The jets of a diffusion pump are spun aluminium tiers, stacked on one M8 tie rod and clamped by a nut at the top. Something has to keep neighbouring tiers at the right height, because the height sets where each jet's vapour lands. Design that part. There are two in each pump, so 60 a year.

Each one stands on the flat top of one tier and carries the flat top of the next from below. The tops' upper faces are 68 mm apart, and the sheet is 1.5 mm thick. Vapour rises through holes in these tops. The nearest holes come within 8.5 mm of the rod's axis and must stay open. The stack runs in oil vapour at about 200 °C, and is taken apart for cleaning.

Height is the one size that matters, and it is fixed: 68 mm less the 1.5 mm sheet gives 66.5 mm. A sleeve turned from bar has square, parallel ends, so the tiers stay upright when the nut is tightened.

The outside is 15 mm. That leaves 1 mm between the sleeve and the nearest vapour holes, and still gives the thin sheet a ring of metal to rest on. The 8.2 mm bore slides over the M8 rod and keeps the sleeve centred, so nothing else has to hold it.

I use 6061 aluminium. It expands like the aluminium tiers when the pump heats up. The edges are broken by 0.5 mm outside and 0.3 mm inside, so no burr holds the sleeve off its seat or scrapes the rod when the stack is taken apart.

The part in build123d (millimetres):

```python
"""Tier spacer."""

from build123d import *

JET_PITCH = 68
JET_T, JET_HOLE, JET_SPACER_D = 1.5, 8.2, 15
ADD = Mode.ADD


def outline(points, plane=Plane.XY, r=0):
    with BuildSketch(plane) as sketch:
        Polygon(*points, align=None)
        if r:
            fillet(sketch.vertices(), r)
    return sketch.sketch


def turn(profile, place=Location(), mode=ADD):
    """Revolves (r, z) points about the z axis of place."""
    plane = Plane(place)
    revolve(outline(profile, Plane(place * Plane.XZ.location)), Axis(plane.origin, plane.z_dir), mode=mode)


def chamfered(outer, inner, zs, edge=0.5, mouth=0.3):
    """A turned ring with its edges broken."""
    a, b, (z0, z1) = inner / 2, outer / 2, zs
    turn([(a, z0 + mouth), (a + mouth, z0), (b - edge, z0), (b, z0 + edge), (b, z1 - edge), (b - edge, z1), (a + mouth, z1), (a, z1 - mouth)])


outer = JET_SPACER_D
inner = JET_HOLE
length = JET_PITCH - JET_T

with BuildPart() as part:
    chamfered(outer, inner, (0, length))

result = part.part
```
